The sloping front of a robot's hood closes over its electronics and lifts with the control console that is joined to its upper edge. x is from the middle, y back from the nose tip, z from the floor.

1. The nose's top ledge is at z 276. Its front edge is straight to x = ±123, then swept back 27°. A 5 mm foam seal lies on it, 9 to 20 mm behind the edge, and should be squeezed by 30%.
2. The console's lower edge runs through (±123, 257, 608) and (±323, 417, 683).
3. Flat side cheeks close the ends at x = ±323.
4. A bought latch needs an opening of 86 × 26 mm on the middle line, near the bottom.
5. One person opens it, so weight counts. No press tools.
6. 60 a year.

Without press tools the front must be made of flat facets. The nose gives their number: one in the middle, 246 mm wide, and one swept back on each side. All three rise at 52° in side view, which brings them onto the console's edge. The two folds between them stiffen the sheet, so 1.9 mm DC01 is enough, at about 5 kg.

The lower edge stands 3.5 mm above the ledge, which is the 5 mm seal squeezed by 30%. A bare edge would cut into the foam, so hems 22 mm wide turn inward and press on it flat. They are mitred at the corners, where 27° takes 5.3 mm off each end over the hem's width, and leave a slit of only 1.5 mm. If they stopped 5 mm short of the corners, the mitres would stay about 10 mm apart, nothing would press on the foam there and the hood would be open above it. The slit, and the hole of about 3 × 6 mm where the three folds meet in front of it, are welded shut and ground flush before coating.

Along the console's seams, flanges of 22 mm turn inward to lie against matching ones on the console for welding. They stop short at the corners, where they would collide.

The latch opening is cut with the blank, centred 45 mm up the slope. The hood is laser cut and folded, then welded to its neighbours and powder coated with them.

The part in CadQuery (millimetres):

```python
"""Hood. y = 0 lies 144 behind the nose tip; x and z are as in the brief."""

from math import atan2, cos, degrees, radians, sin, tan
import cadquery as cq

SKIN = 1.9  # thickness of the sheet
HALF = 325
ROOF = 710
SWEEP = 27  # side facets, in plan
HOOD_SLOPE, CONSOLE_SLOPE = 52, 25
CONSOLE_Y = 331  # upper end of the console's slope, at the height ROOF
FACET_HALF, TIP_Y = 123, -144
NOSE_TOP = 276
HOOD_GAP = 3.5
HOOD_BOTTOM, HOOD_HALF = NOSE_TOP + HOOD_GAP, HALF - SKIN
FLANGE = 22
HEM_GAP = 1.5  # between the mitres of the hems, welded shut
SEAM = 0.9  # set-back of the square edges at the console's seams
LATCH_UP = 45
LATCH_CUTOUT = (86, 26)
SIDES = (1, -1)
X = cq.Vector(1, 0, 0)
Y = cq.Vector(0, 1, 0)


def polygon_face(points):
    return cq.Face.makeFromWires(cq.Wire.makePolygon(points, close=True))


def on_face(face, point):
    return face.distance(cq.Vertex.makeVertex(*point.toTuple())) < 0.01


def fold(t, inward, first, *leaves):
    """One sheet, t thick, folded with an inside radius of t. Faces are outlines on its outer side, drawn to sharp corners.
    A leaf is (number of the face that it hangs on, outline), and its outline begins with the two ends of its bend."""
    outlines = [first, *(points for _, points in leaves)]
    faces = [polygon_face(points) for points in outlines]
    normal = faces[0].normalAt()
    normals = [normal * (1 if normal.dot(inward) > 0 else -1)]
    plates, bends = [cq.Solid.extrudeLinear(faces[0], normals[0] * t)], []

    def strip(a, u, out, start, end, depth):
        corners = [a + u * s + out * d - u.cross(out) * (2 * t) for s, d in ((start, -depth), (end, -depth), (end, 2), (start, 2))]
        return cq.Solid.extrudeLinear(polygon_face(corners), u.cross(out) * (4 * t))

    for k, (parent, _) in enumerate(leaves, 1):
        a, b, c = outlines[k][:3]
        u, n, length = (b - a).normalized(), normals[parent], (b - a).Length
        out = u.cross(n) * (-1 if on_face(faces[parent], (a + b) * 0.5 + u.cross(n) * 2) else 1)
        on = (c - a - u * (c - a).dot(u)).normalized()
        turn = atan2(on.dot(n), on.dot(out))
        back = (2 * t if turn > 0 else t) * tan(abs(turn) / 2)
        normals.append(n * cos(turn) - out * sin(turn))
        plate = cq.Solid.extrudeLinear(faces[k], normals[k] * t)
        plates.append(plate.cut(strip(a, u, on * -1, -50, length + 50, back)))
        ends = []
        for end, way in ((0, -1), (length, 1)):
            relief = on_face(faces[parent], a + u * (end + way * 14) - out * 2)
            ends.append(end + way * (2 * t if relief else 14 + 2 * back))
            if relief:
                plates[parent] = plates[parent].cut(strip(a, u, out, *sorted((end, ends[-1])), back + t))
        plates[parent] = plates[parent].cut(strip(a, u, out, *ends, back))
        bends.append((parent, k, a, u, out, on, turn, back))
    for parent, k, a, u, out, on, turn, back in bends:
        root, n = a - out * back, normals[parent]
        spans = [
            [(v - p).dot(u) for v in (vertex.Center() for vertex in plates[i].Vertices()) if (v - p).cross(u).Length < 1e-4]
            for i, p in ((parent, root), (k, a + on * back))
        ]
        start, end = max(map(min, spans)), min(map(max, spans))
        section = polygon_face([root + u * start, root + u * end, root + u * end + n * t, root + u * start + n * t])
        pivot = root + n * (2 * t if turn > 0 else -t)
        axis = out.cross(n) * (1 if turn > 0 else -1)
        plates.append(cq.Solid.revolve(section, degrees(abs(turn)), pivot, pivot + axis))
    return plates[0].fuse(*plates[1:]).clean()


def lip(a, b, way, length, inset=(0, 0), mitre=(0, 0)):
    """Outline of a flange on the edge from a to b."""
    u = (b - a).normalized()
    way = (way - u * way.dot(u)).normalized() * length
    a, b = a + u * inset[0], b - u * inset[1]
    return [a, b, b + way - u * mitre[1], a + way + u * mitre[0]]


def flipped(points, s):
    return [cq.Vector(s * p.x, p.y, p.z) for p in points]


def hood_point(x, z):
    return cq.Vector(x, TIP_Y + max(abs(x) - FACET_HALF, 0) * tan(radians(SWEEP)) + (z - HOOD_BOTTOM) / tan(radians(HOOD_SLOPE)), z)


def console_corner(x):
    """Where the hood's facets meet the console."""
    fall = tan(radians(CONSOLE_SLOPE))
    rise = (ROOF - HOOD_BOTTOM - (CONSOLE_Y - hood_point(x, HOOD_BOTTOM).y) * fall) / (1 - fall / tan(radians(HOOD_SLOPE)))
    return hood_point(x, HOOD_BOTTOM + rise)


CONSOLE = cq.Plane(origin=(0, CONSOLE_Y, ROOF), xDir=X, normal=(0, -sin(radians(CONSOLE_SLOPE)), cos(radians(CONSOLE_SLOPE))))
HOOD = cq.Plane(origin=(0, TIP_Y, HOOD_BOTTOM), xDir=X, normal=(0, -sin(radians(HOOD_SLOPE)), cos(radians(HOOD_SLOPE))))


def console_seams():
    """The three seams between console and hood: for each, the outline of its flange, in the plane that the two flanges share and stopped short at both ends."""
    low, high = console_corner(FACET_HALF), console_corner(HOOD_HALF)
    seams = [(*flipped([low], -1), low, (27, 27)), (low, high, (30, 23)), (*flipped([low, high], -1), (30, 23))]
    return [
        lip(a, b, CONSOLE.zDir * -1 - (b - a).cross(HOOD.yDir).normalized() * (1 if b.x > a.x else -1), FLANGE, inset)
        for a, b, inset in seams
    ]


low, high = (console_corner(x) - HOOD.yDir * SEAM for x in (FACET_HALF, HOOD_HALF))
tip, corner = hood_point(FACET_HALF, HOOD_BOTTOM), hood_point(HOOD_HALF, HOOD_BOTTOM)
facets = [(0, flipped([tip, low, high, corner], s)) for s in SIDES]
mitre = FLANGE * tan(radians(SWEEP / 2))
hems = [(0, lip(*flipped([tip], -1), tip, Y, FLANGE, (0, 0), (mitre, mitre)))]
hems += [(k, flipped(lip(tip, corner, Y, FLANGE, (HEM_GAP, 4), (mitre, 2)), s)) for k, s in enumerate(SIDES, 1)]
sheet = fold(SKIN, Y, [tip, low, *flipped([low, tip], -1)], *facets, *hems, *enumerate(console_seams()))

latch_cutout = (
    cq.Workplane(HOOD)
    .center(0, LATCH_UP)
    .rect(*LATCH_CUTOUT)
    .extrude(-SKIN)
    .edges(cq.selectors.ParallelDirSelector(HOOD.zDir))
    .fillet(3)
)

result = cq.Workplane(obj=sheet).cut(latch_cutout)
```
